A smoked acrylic band, 243 mm long, 32 mm high and 1.5 mm thick, is glued into the front of an inspection robot's rear cover. Its foot needs a narrow trim that also lets six M2 pan-head screws hold the band without bearing on the brittle acrylic. Measured from the middle of the band's lower edge, the screws pass band and cover at ±21, ±63 and ±105 mm, 3 mm up. Lamp lenses begin 122 mm to each side, and a pilot light sits 25 mm up, 52 mm from the middle. Hands touch the trim whenever the robot is lifted; the yearly need is 100.

The screw heads are 4 mm wide and would crack acrylic if they bore on it directly. A metal strip spreads their load along the whole foot. I cut it by laser from 1.5 mm 5052 sheet and paint it black; it needs no bend.

It is 243.2 mm long, which leaves 0.4 mm to each lens, and 6 mm high, so the screws run along its middle and the pilot light stays well clear. The six holes are 2.4 mm, ordinary clearance for M2, and leave 1.8 mm of metal above and below. The corners are rounded by 1 mm. A laser leaves a sharp edge, so the outer one, which a hand meets, is broken by 0.3 mm on the mill.

The model, in CadQuery:

```python
"""Band strip.

The origin is the middle of the strip's outer face, 3 mm above the band's lower edge; y is up, and z points toward the band.
BAND_SCREW_Z is the screws' height above the floor that the robot stands on.
"""

import cadquery as cq

CLEAR = {2: 2.4, 3: 3.4, 4: 4.5}
PAIR = (-1, 1)
EDGE_BREAK = 0.3  # on laser-cut edges that a hand meets
BAND_Y = 122
SEAM = 0.4  # between covers, lenses and their seats
BAND_STRIP, BAND_SCREW_Z, BAND_SCREW_PITCH = (6, 1.5), 125, 42  # the strip along the band's foot
BAND_SCREWS = [(s * (k + 0.5) * BAND_SCREW_PITCH, BAND_SCREW_Z) for k in range(3) for s in PAIR]

strip = (
    cq.Workplane("XY")
    .box(2 * (BAND_Y - SEAM), BAND_STRIP[0], BAND_STRIP[1], centered=(True, True, False))
    .edges("|Z")
    .fillet(1)
    .faces("<Z")
    .edges()
    .chamfer(EDGE_BREAK)
    .faces(">Z")
    .workplane(origin=(0, 0, 0))
    .pushPoints([(x, z - BAND_SCREW_Z) for x, z in BAND_SCREWS])
    .hole(CLEAR[2])
)

result = strip
```
